- Hangs a trolley's battery under a flat deck; the battery must come out from below.
- Datum: the deck's underside, over the battery's middle.
- Battery: 105 mm wide, 150 mm long, 70 mm high, 2 kg. A foam pad holds its top 4 mm below the deck and presses it down.
- Its socket is in the rear face, 30 mm right of the middle and 40 mm below the deck, and must stay free.
- Four M5 studs point down from the deck on a 134 × 110 mm rectangle (across × along).
- Room: 81 mm to the rear, 78 mm to the front, 95 mm to each side.
- Shocks of 5 g from kerbs, about 100 N; spray from the wheels.
- 200 a year.

Two hundred trays a year suit sheet that is laser-cut and bent, with no tool. I use 1.5 mm 5052 aluminium, which takes a 1.5 mm bend radius and doesn't rust in the spray.

The section is a hat: a floor, two side walls and two flanges that lie against the deck on the four studs. It is 74 mm deep, the battery plus its squeezed pad, so tightening the nuts clamps the battery by itself. The walls are 106 mm apart and leave 1 mm of play.

Front and rear need only stop the battery from sliding, so they get lips that rise 20 mm from the battery's underside. The rear one ends well below the socket. The side walls stop short of the lips' bends, which leaves the corners open: the blank folds without tearing, and water runs out. At 100 N each stud carries 25 N.

The model, in CadQuery:

```python
"""Battery tray. Origin under the battery's middle, in the floor's upper face, 74 mm below the deck's underside; y forward, z up."""

import cadquery as cq

CLEAR = {2: 2.4, 3: 3.4, 4: 4.5, 5: 5.5, 6: 6.6, 8: 9}  # clearance holes, ISO 273
BAND_TOP = 240
COVER_WALL = 3
DECK_T = 1.5
DECK_TOP = BAND_TOP - COVER_WALL
FRAME_TOP = DECK_TOP - DECK_T
SHEET_T, SHEET_R = 1.5, 1.5
PACK = (105, 150, 70)
PAD_SQUEEZED = 4
PACK_Z = FRAME_TOP - PAD_SQUEEZED - PACK[2]
TRAY_PLAY, TRAY_FLANGE, TRAY_LIP, TRAY_STUDS = 1, 22, 20, (134, 110)


def both_halves(half):
    """The corners of a symmetric outline from those of its right half."""
    return half + [(-x, y) for x, y in reversed(half)]


TRAY_X, TRAY_Y, TRAY_HEIGHT = (PACK[0] + TRAY_PLAY + SHEET_T) / 2, (PACK[1] + TRAY_PLAY + SHEET_T) / 2, FRAME_TOP - PACK_Z
TRAY_HAT = both_halves([
    (TRAY_X - SHEET_T / 2, 0),
    (TRAY_X - SHEET_T / 2, TRAY_HEIGHT),
    (TRAY_X + TRAY_FLANGE, TRAY_HEIGHT),
    (TRAY_X + TRAY_FLANGE, TRAY_HEIGHT - SHEET_T),
    (TRAY_X + SHEET_T / 2, TRAY_HEIGHT - SHEET_T),
    (TRAY_X + SHEET_T / 2, -SHEET_T),
])
TRAY_LIPS = both_halves([
    (TRAY_Y - SHEET_T / 2, 0),
    (TRAY_Y - SHEET_T / 2, TRAY_LIP),
    (TRAY_Y + SHEET_T / 2, TRAY_LIP),
    (TRAY_Y + SHEET_T / 2, -SHEET_T),
])
RELIEF = SHEET_R + 1.5 * SHEET_T  # a flange stops this far short of the next wall's middle

# floor, side walls and flanges: the insides of the bends, then their outsides
hat = (
    cq.Workplane("XZ")
    .polyline(TRAY_HAT)
    .close()
    .extrude(TRAY_Y - RELIEF, both=True)
    .edges("|Y")
    .edges(
        cq.selectors.BoxSelector(
            (-TRAY_X - SHEET_T, -TRAY_Y, -SHEET_T / 2),
            (TRAY_X + SHEET_T, TRAY_Y, TRAY_HEIGHT - SHEET_T / 2),
        )
    )
    .fillet(SHEET_R)
    .edges("|Y and (>Z or <Z)")
    .filter(lambda e: abs(e.Center().x) < TRAY_X + SHEET_T)
    .fillet(SHEET_R + SHEET_T)
)

# front and rear lips
lips = (
    cq.Workplane("YZ")
    .polyline(TRAY_LIPS)
    .close()
    .extrude(TRAY_X - RELIEF, both=True)
    .edges("|X")
    .filter(lambda e: abs(e.Center().z) < SHEET_T / 2)
    .fillet(SHEET_R)
    .edges("|X and <Z")
    .fillet(SHEET_R + SHEET_T)
)

stud_holes = (
    cq.Workplane("XY", origin=(0, 0, TRAY_HEIGHT))
    .rarray(*TRAY_STUDS, 2, 2)
    .circle(CLEAR[5] / 2)
    .extrude(-SHEET_T)
)

result = hat.union(lips).cut(stud_holes)
```
